Crews practise lifting and placing an inert, permanently empty training weight from an underwater vehicle. It must weigh about 127 kg on deck and 60 to 70 kg in the sea, and stay dry inside at 120 m, where the pressure is 1.21 MPa. The datum is the seat of its M12 lifting eye. Four rubber buffers press down at that level, 62 mm either side, 225 mm ahead and 185 mm behind, with 105 N each. A crane snatch pulls the eye with 2.9 kN. Side plates leave 184 mm either side, narrowing to 132 mm at 437 mm behind, and another part sits 431 mm ahead. Any openings take a standard cover, with a 109.8 mm spigot 18 mm long and ten M8 screws on a 164 mm circle, or an M36 × 3 plug with a 68 mm countersunk head. We need 25 a year.

To lose half its weight in water, the body must displace about 62 litres, and solid iron of that volume would be far too heavy. So it is a hollow casting, 860 mm long and 330 mm in diameter (336 mm over its raised band), with walls of about 20 mm. Cast iron is cheap mass, and sand casting round one core suits 25 a year. Pressure bends the 28 mm thick flat top most. The thinner walls beside it hardly clamp its edges, so it counts as freely supported, with 0.75 × 1.21 × (187 / 28)² = 40 MPa. Common grey iron breaks at about 200 MPa.

The core must be held at both ends and shaken out afterwards. It leaves a rear mouth, bored to 110 mm for the cover's seal, and a small hole in the nose, threaded for the plug. The core fills 44 litres, and the iron lifts it with about 44 × (7.0 − 1.6) = 240 kg, which would snap its 28 mm neck in a mould lying flat. So the mould must stand on its nose for pouring, where the core's wide rear end takes the lift.

A flat along the top gives the eye and all four buffers one level. Under the eye a boss keeps the M12 hole blind, so it can't leak. The rear tapers to a radius of 98 mm to follow the side plates. The rear wall is 28 mm thick, which keeps the cover's threads blind too.

The part in CadQuery (millimetres):

```python
"""Drill weight. The origin is on the body's axis, 139 mm below the seat of the lifting eye; x points forward and z up."""

import math
import cadquery as cq

EYE_SEAT_Z = -336
LOAD_Z = -475
LOAD_R = 165
LOAD_WALL = 20
LOAD_FRONT, LOAD_NOSE, LOAD_TAPER, LOAD_BACK, LOAD_BACK_R = 423, 150, -170, -437, 98  # front, taper and back are stations from its eye; the others are the nose's length and the back's radius
LOAD_BAND = (-15, 30, 3)
LOAD_MOUTH = 51
LOAD_SCREWS = 82
LOAD_BORE = 110
PLUG_SEAT_D, PLUG_THREAD, PLUG_PITCH, PLUG_L = 68, 36, 3, 58  # closes the core's print
PITCH = {3: 0.5, 4: 0.7, 5: 0.8, 6: 1, 8: 1.25, 10: 1.5, 12: 1.75, 16: 2, 20: 2.5, 22: 2.5}
DRILL_POINT = 0.3  # length of a 118 degree point, in diameters


def polar(r, angle):
    return r * math.cos(math.radians(angle)), r * math.sin(math.radians(angle))


def ring_of(count, first=0):
    return [first + 360 * k / count for k in range(count)]


DOWN = (0, 0, -1)


def tapped(at, along, size, thread, pitch=0, sink=0):
    pitch = pitch or PITCH[size]
    return at, along, round(size - pitch + 0.01, 1), thread + 2 * pitch, size, thread, sink


def drill(part, holes):
    """Cuts the holes from the part."""
    for at, along, d, depth, tap, thread, sink in holes:
        r, mouth = d / 2, (tap or d) / 2
        points = [(0, 1), (0, -depth - DRILL_POINT * d), (r, -depth)]
        if tap:
            points += [(r, -thread), (mouth, -thread)]
        points += [(mouth, mouth - sink / 2), (sink / 2 + 1, 1)] if sink else [(mouth, 1)]
        tool = cq.Workplane("XZ").polyline(points).close().revolve(360, (0, 0), (0, 1))
        part = part.cut(tool.val().moved(seat(at, along)))
    return part


def seat(at, along):
    """Where a screw stands in a hole: z points out of the work."""
    return cq.Plane(origin=at, normal=-cq.Vector(*along)).location


LOAD_FLAT = EYE_SEAT_Z - LOAD_Z
LOAD_HOLES = [
    tapped((0, 0, LOAD_FLAT), DOWN, 12, 24),
    tapped((LOAD_FRONT, 0, 0), (-1, 0, 0), PLUG_THREAD, PLUG_L + 8, PLUG_PITCH, sink=PLUG_SEAT_D),
    ((LOAD_BACK, 0, 0), (1, 0, 0), LOAD_BORE, 32, 0, 0, LOAD_BORE + 5),
    *(tapped((LOAD_BACK, *polar(LOAD_SCREWS, a)), (1, 0, 0), 8, 16) for a in ring_of(10)),
]
LOAD_CORE_D, LOAD_NOSE_WALL = PLUG_THREAD - 8, 36


def load_body(inset, back):
    """The weight's form along x, inset within its skin, from its nose to the station back."""
    r = LOAD_R - inset
    run, drop = LOAD_TAPER - LOAD_BACK, LOAD_R - LOAD_BACK_R
    arc = (run ** 2 + drop ** 2) / (2 * drop) - inset
    end = (back, r - arc + math.sqrt(arc ** 2 - (LOAD_TAPER - back) ** 2))
    profile = cq.Workplane("XY").moveTo(LOAD_FRONT - inset, 0).ellipseArc(LOAD_NOSE - inset, r, 0, 90)
    if not inset:
        x, width, height = LOAD_BAND
        profile = (
            profile.lineTo(x + width / 2 + height, r)
            .lineTo(x + width / 2, r + height)
            .lineTo(x - width / 2, r + height)
            .lineTo(x - width / 2 - height, r)
        )
    body = (
        profile.lineTo(LOAD_TAPER, r)
        .tangentArcPoint(end, relative=False)
        .lineTo(back, 0)
        .close()
        .revolve(360, (0, 0), (1, 0))
    )
    # flat for the eye and the buffers
    above = cq.Workplane("XY", origin=(0, 0, LOAD_FLAT - 1.4 * inset)).rect(1000, 400).extrude(100)
    return body.cut(above)


def load_core():
    root, end = LOAD_FRONT - LOAD_NOSE_WALL, LOAD_FRONT - PLUG_L
    core = (
        load_body(LOAD_WALL, LOAD_BACK + 28)
        .cut(cq.Workplane("YZ", origin=(root, 0, 0)).rect(400, 400).extrude(100))
        .faces("<X").edges().fillet(8)
    )

    # boss under the eye, which keeps its hole blind
    core = core.cut(cq.Solid.makeCone(14, 34, 20, cq.Vector(0, 0, LOAD_FLAT - 38), cq.Vector(0, 0, 1)))

    # boss for the plug's thread
    boss = (
        cq.Workplane("XY")
        .polyline([(end, 0), (end, 28), (root, 36), (root, 46), (LOAD_FRONT, 46), (LOAD_FRONT, 0)])
        .close()
        .revolve(360, (0, 0), (1, 0))
    )
    boss = boss.edges("%CIRCLE").edges(cq.selectors.RadiusNthSelector(1)).fillet(6)
    boss = boss.faces("<X").edges().fillet(4)
    core = core.cut(boss)

    mouth = cq.Workplane("YZ", origin=(LOAD_BACK - 6, 0, 0)).circle(LOAD_MOUTH).extrude(65)
    print_hole = cq.Workplane("YZ", origin=(end - 1, 0, 0)).circle(LOAD_CORE_D / 2).extrude(PLUG_L + 2)
    return core.union(mouth).union(print_hole)


weight = load_body(0, LOAD_BACK).cut(load_core())
result = drill(weight, LOAD_HOLES)
```
